Inside a robot vacuum's dust bin, a lift-out tray parts dust from clean air and carries the filter. Distances are behind the robot's axis, heights above the floor.
- Bin walls, 2 mm thick, outside: front at 62.5, 226 wide, round back of radius 160. A notch 56.6 wide reaches in to 143. Each side has a recess at 90, 4 deep, 17 long at its bottom, with 45° flanks.
- Foam tape, 6 high and 3 thick, seals tray to bin and lid in a 2.2 gap, centred on their seam at 49.
- Ribs in the bin carry the tray at 46, 75 to either side.
- Filter: 48 × 100 × 14, centred at 108, with the same tape and gap round it. Under it lie 3 of foam and 0.5 of mesh. The lid's ribs end at 55.3 above it; two more, 48 long and centred at 100, end at 48 above the tray, 75 to either side. The lid's ceiling is at 64.

All in millimetres. A clogged filter sees 1,800 Pa from below. The user lifts the tray by hand. 50,000 a year.

The stack under the lid's ribs fixes the filter's floor: 55.3 − 14 − 3 − 0.5 = 37.8 mm. That is lower than the bin's ribs, so the tray becomes a plate with a well in it. I mould both in one piece of ABS.

- Plate: 1.8 mm thick on the ribs at 46. A rim, 1.6 mm thick and 6 mm high, follows the bin's walls 2.2 mm inside them and backs the tape over its full height. 1,800 Pa push the plate's 9,700 mm² up with about 17 N; after 0.2 mm it meets the lid's ribs at 48, which hold it down.
- Well: 52.4 × 104.4 mm inside, which leaves 2.2 mm round the filter for its tape.
- Grid: eight windows of 20 × 21.5 mm with 2.5 mm bars. They open about 3,400 of the filter's 4,800 mm², and the bars keep the mesh flat.
- Grips: two upright fins, 30 mm long and 2 mm thick, rise to 61, which is 3 mm below the lid. Fingers can pull on them against the tape's friction without touching the dusty side.

Inside corners are rounded, so that dust wipes out.

CAD program (build123d, mm):

```python
"""Filter tray."""

import math
from build123d import *

WALL = 2
THIN = 1.6
DRAFT = 0.5
COVE, THIN_COVE, RIB_COVE = WALL / 2, THIN / 2, 0.5  # inside corners: half the wall, and a quarter at the root of a rib
R = 160
BIN_W = 226
BIN_SEAM = 49
BIN_FRONT = -62.5
NOTCH_X, NOTCH_W = -143, 56.6
TAPE_W = 6
TAPE_GAP = 2.2
CLIP_X = -90
RECESS_L, RECESS_DEEP = 17, 4  # recesses in the bin's sides, for the lid's clips
GRIP_AT, GRIP_L, GRIP_TOP = (-97, 86), 30, 61  # two fins to lift the filter tray by
TRAY_Z = BIN_SEAM - TAPE_W / 2
TRAY_T = 1.8
FILTER_X = -108
FILTER_L = 100
FILTER_W = 48
FILTER_Z = 37.8


def both(places):
    """Each place on the left, and its twin on the right."""
    return [(x, side * y) for x, y in places for side in (1, -1)]


def rect(x0, x1, y0, y1, r=0):
    with BuildSketch() as sketch:
        with Locations(((x0 + x1) / 2, (y0 + y1) / 2)):
            Rectangle(abs(x1 - x0), abs(y1 - y0))
        if r:
            fillet(sketch.vertices(), r)
    return sketch.faces()


def centred(length, width, at=(0, 0), r=0):
    return rect(at[0] - length / 2, at[0] + length / 2, at[1] - width / 2, at[1] + width / 2, r)


def oval(length, width, at=(0, 0), turn=0):
    with BuildSketch() as sketch:
        with Locations(at):
            SlotOverall(length, width, rotation=turn)
    return sketch.faces()


def outline(*points):
    """A polygon; a third number rounds that corner."""
    with BuildSketch() as sketch:
        with BuildLine():
            Polyline(*[p[:2] for p in points], close=True)
        make_face()
        for x, y, r in (p for p in points if any(p[2:])):
            fillet(sketch.vertices().sort_by_distance((x, y, 0))[0], r)
    return sketch.faces()


def drafted(sketch, start, end, plane=Plane.XY, angle=DRAFT):
    """The sketch at start, extruded to end with draft, so that it narrows on the way."""
    prisms = [Solid.extrude(face, (0, 0, end - start)) for face in sketch]
    return [plane.offset(start).location * prism.draft(prism.faces() - prism.faces().filter_by(Plane.XY), Plane.XY, math.copysign(angle, end - start)) for prism in prisms]


def pad(sketch, start, end, plane=Plane.XY, angle=DRAFT):
    add(drafted(sketch, start, end, plane, angle))


def rounded(solids, level, r, plane=Plane.XY):
    """The solids, with their edges at this level rounded."""
    return [solid.fillet(r, [edge for edge in solid.edges() if abs(plane.to_local_coords(edge @ 0.5).Z - level) < 0.01]) for solid in solids]


def pocket(sketch, mouth, bottom, plane=Plane.XY, angle=DRAFT, r=0):
    rooms = drafted(sketch, mouth, bottom, plane, angle)
    add(rounded(rooms, bottom, r, plane) if r else rooms, mode=Mode.SUBTRACT)


def cove(piece, level, r, plane=Plane.XY):
    """Rounds the inside corners between the floors at this level and the walls that stand on them."""
    corners = []
    for floor in (face for face in piece.faces().filter_by(plane) if abs(plane.to_local_coords(face.center()).Z - level) < 0.01):
        rim, upward = set(floor.edges()), floor.normal_at()
        for wall in (face for face in piece.faces() if (face.center() - floor.center()).dot(upward) > 0.1):
            corners += [edge for edge in wall.edges() if edge in rim and wall.normal_at(edge @ 0.5).dot(upward) < 0.9]
    fillet(corners, r)


def recesses(inset):
    """The hollows in the bin's sides where the lid's clips lie, with flanks at 45 degrees."""
    half, y, flank = RECESS_L / 2 + inset * math.tan(math.pi / 8), BIN_W / 2 - RECESS_DEEP - inset, 2 * RECESS_DEEP
    return [f for s in (1, -1) for f in outline((CLIP_X - s * half, s * y), (CLIP_X + s * half, s * y), (CLIP_X + s * (half + flank), s * (y + flank)), (CLIP_X - s * (half + flank), s * (y + flank)))]


def notch_plan(grow=0.0):
    return rect(-2 * R, NOTCH_X + grow, -NOTCH_W / 2 - grow, NOTCH_W / 2 + grow)


def seam_plan(inset, r=0):
    """The bin's outline at the lid's seam; r rounds its corners."""
    with BuildSketch() as plan:
        add(rect(-2 * R, BIN_FRONT - inset, inset - BIN_W / 2, BIN_W / 2 - inset, max(4 - inset, 1.5 * COVE)))
        Circle(R - inset, mode=Mode.INTERSECT)
        add(notch_plan(inset - 0.15) + recesses(inset), mode=Mode.SUBTRACT)
        if r:
            fillet([corner for corner in plan.vertices() if corner.X < BIN_FRONT - 10], r)
    return plan.faces()


top, floor, inset = TRAY_Z + TRAY_T, FILTER_Z - THIN, WALL + TAPE_GAP
with BuildPart() as tray:
    pad(seam_plan(inset), TRAY_Z, TRAY_Z + TAPE_W)
    pocket(seam_plan(inset + THIN, 1.5 * COVE), TRAY_Z + TAPE_W, top, r=THIN_COVE)
    pad(centred(FILTER_W + 2 * (TAPE_GAP + THIN), FILTER_L + 2 * (TAPE_GAP + THIN), (FILTER_X, 0), 2.5), TRAY_Z, floor)
    cove(tray, TRAY_Z, THIN_COVE)
    pocket(centred(FILTER_W + 2 * TAPE_GAP, FILTER_L + 2 * TAPE_GAP, (FILTER_X, 0), 1), top, FILTER_Z, r=THIN_COVE)
    pad([f for at in both([GRIP_AT]) for f in oval(GRIP_L, WALL, at)], top, GRIP_TOP)
    cove(tray, top, RIB_COVE)
    with BuildSketch(Plane.XY.offset(floor)):
        with Locations((FILTER_X, 0)), GridLocations(FILTER_W / 2 - 1.5, FILTER_L / 4 - 1, 2, 4):
            RectangleRounded(FILTER_W / 2 - 4, FILTER_L / 4 - 3.5, 1.5)
    extrude(amount=THIN, mode=Mode.SUBTRACT)

result = tray.part
```
